The left upright of a tray robot needs a foot that joins it to the base plate; the maker can't weld. Heights are from the plate's top, distances outward and aft from the robot's middle. The plate can be drilled, and two posts under it have M6 threads 187 mm out, 102 mm fore and aft. The upright leans back 7.5 degrees. It begins as a 72 mm wide block whose inner face is 208.5 mm out, with four M4 threads, 48 mm apart across and 22 mm along the lean, centred 134 mm up and 18 mm aft. Midway between the two rows it has two 5 mm pin holes, also 48 mm apart. A tray bracket comes from the inside: a level tongue of 24 × 4 mm, 66 mm up and 9 mm aft, with M4 screws 8.5 mm above its middle and 16 mm to each side, 8 mm below. A lining's outer face is 200.5 mm out, and its 3.5 mm screw passes outward midway between the block's upper two threads. Above the plate there are 15 mm for sole and screw heads. A sideways shove brings 60 N at 990 mm up. 3,000 are needed a year.

Sideways bending governs. At the tray slot the moment is 60 × 0.92 = 55 N m, and the slot takes 26 mm out of a 72 mm web. With 8 mm plate the remaining section has 46 × 8²/6 = 491 mm³, so it sees 112 MPa. S355 carries that with a threefold margin.

Eight millimetres also just fills the gap between lining and block, and gives the tray bracket's M4 screws a full thread. Under a 6 mm screw head it leaves 1 mm to the ribs above.

The foot is one laser-cut piece with a single bend of 26 mm outside radius. The web is cut on the slant, so it follows the lean while the bend stays square. The sole spreads to 224 mm fore and aft to reach both posts, and four more M6 bolts near the bend take the tipping moment.

Two 5 mm spring pins in the sole and two in the web set the position, because bolts in clearance holes would let the tall upright stand crooked. Zinc plating protects it.

CAD program (CadQuery, mm):

```python
"""Left foot. Heights count from the floor, 213 mm below the plate's top; x points right and y aft, from the robot's middle. KNEE, MIRROR_W and the rows of holes count up the leaning upright, from FRAME's origin."""

import math
import cadquery as cq

SIDES = (1, -1)
CLEAR = {4: 4.5, 6: 6.6}  # clearance holes by screw size
TAPPED = 4
PLATE_T = 3
UPPER_Z = 210
UPPER_TOP = UPPER_Z + PLATE_T
FOOT_POSTS = [(187, y) for y in (-102, 102)]
LEAN = math.radians(7.5)
FRAME = cq.Plane(origin=(0, -44, 267), xDir=(0, math.cos(LEAN), -math.sin(LEAN)), normal=(1, 0, 0))
DEPTH = 102
SHELL_T = 2.5
MID = DEPTH / 2
NARROW = 198
MIRROR_W = 403  # the uprights are alike above and below this
HOLE_SPAN = 48
KNEE_W = 72  # a knee is the block at either end of an upright
KNEE = (596, 654, 690, 738)
LEG_ROWS, SKIN_ROW = (708, 730), 708
FRAME_PIN = (5, 12)
FOOT_PINS = [(182, s * 80) for s in SIDES]
FOOT_T, FOOT_BOLTS, FOOT_SLOT_RISE = 8, [(x, s * 26) for x in (174, 156) for s in SIDES], 1
FOOT_SOLE = [(198, 60), (198, 112), (177, 112), (146, 36)]  # round the post, and back to the bolts
FOOT_BEND = 26
FOOT_HEEL = 48
STRAP_X = NARROW + SHELL_T + FOOT_T  # where the feet meet the knees
TRAY_Z = 299
PAN_T = 2.5
TONGUE, TONGUE_DROP = (24, 4), 17  # goes into a slot of the upright
SUPPORT_SCREWS = [(0, 8.5), (-16, -8), (16, -8)]  # about the slot


def frame_yz(v, w):
    p = FRAME.toWorldCoords((v, w))
    return p.y, p.z


def on_upright(v, z):
    """The point (y, z) of the upright's line at v, at a height above the floor."""
    return frame_yz(v, (z - frame_yz(v, 0)[1]) / math.cos(LEAN))


LEG_SCREWS = [(MID + s * HOLE_SPAN / 2, 2 * MIRROR_W - w) for w in LEG_ROWS for s in SIDES]
SKIN_SCREWS = [(MID, 2 * MIRROR_W - SKIN_ROW)]
LEG_PINS = [(MID + s * HOLE_SPAN / 2, 2 * MIRROR_W - sum(LEG_ROWS) / 2) for s in SIDES]


def make_right_foot():
    """Its web leans with the upright; its sole is bolted to the base plate, and reaches to both posts."""
    top, (front, rear) = 2 * MIRROR_W - KNEE[2] - 8, (MID + s * KNEE_W / 2 for s in (-1, 1))
    knuckles = [on_upright(v, UPPER_TOP + FOOT_BEND + 3) for v in (front, rear)]
    side = [
        (knuckles[0][0], UPPER_Z),
        (knuckles[1][0], UPPER_Z),
        knuckles[1],
        frame_yz(rear, top),
        frame_yz(front, top),
        knuckles[0],
    ]
    heel = STRAP_X - FOOT_BEND
    half = [(heel, FOOT_HEEL), *FOOT_SOLE]

    web_side = (
        cq.Workplane("YZ")
        .polyline(side)
        .close()
        .extrude(STRAP_X + FOOT_T)
        .edges("|X")
        .filter(lambda e: e.Center().z > 300)
        .fillet(5)
    )
    web = (
        cq.Workplane("XZ")
        .moveTo(heel - 5, UPPER_TOP)
        .lineTo(heel, UPPER_TOP)
        .tangentArcPoint((STRAP_X, UPPER_TOP + FOOT_BEND), relative=False)
        .lineTo(STRAP_X, 400)
        .lineTo(STRAP_X - FOOT_T, 400)
        .lineTo(STRAP_X - FOOT_T, UPPER_TOP + FOOT_BEND)
        .tangentArcPoint((heel, UPPER_TOP + FOOT_T), relative=False)
        .lineTo(heel - 5, UPPER_TOP + FOOT_T)
        .close()
        .extrude(DEPTH, both=True)
        .intersect(web_side)
    )
    sole = (
        cq.Workplane("XY", origin=(0, 0, UPPER_TOP))
        .polyline([*half, *((x, -y) for x, y in half[::-1])])
        .close()
        .extrude(FOOT_T)
        .edges("|Z and (not <X)")
        .fillet(5)
        .edges("|Z and <X")
        .fillet(8)
    )

    slot_y, slot_z = on_upright(MID, TRAY_Z - PAN_T - TONGUE_DROP)
    return (
        web.union(sole)
        .copyWorkplane(cq.Workplane("XY", origin=(0, 0, UPPER_TOP + FOOT_T)))
        .pushPoints(FOOT_BOLTS + FOOT_POSTS)
        .hole(CLEAR[6], FOOT_T)
        .pushPoints(FOOT_PINS)
        .hole(FRAME_PIN[0], FOOT_T)
        .copyWorkplane(cq.Workplane(FRAME))
        .pushPoints(LEG_SCREWS + SKIN_SCREWS)
        .circle(CLEAR[4] / 2)
        .cutThruAll()
        .pushPoints(LEG_PINS)
        .circle(FRAME_PIN[0] / 2)
        .cutThruAll()
        # the tray slot and its three holes lie level
        .copyWorkplane(cq.Workplane("YZ", origin=(0, slot_y, slot_z)))
        .pushPoints(SUPPORT_SCREWS)
        .circle(TAPPED / 2)
        .cutThruAll()
        .pushPoints([(0, FOOT_SLOT_RISE / 2)])
        .slot2D(TONGUE[0] + 1 + FOOT_SLOT_RISE, TONGUE[1] + 1 + FOOT_SLOT_RISE)
        .cutThruAll()
    )


result = make_right_foot().mirror("YZ")
```
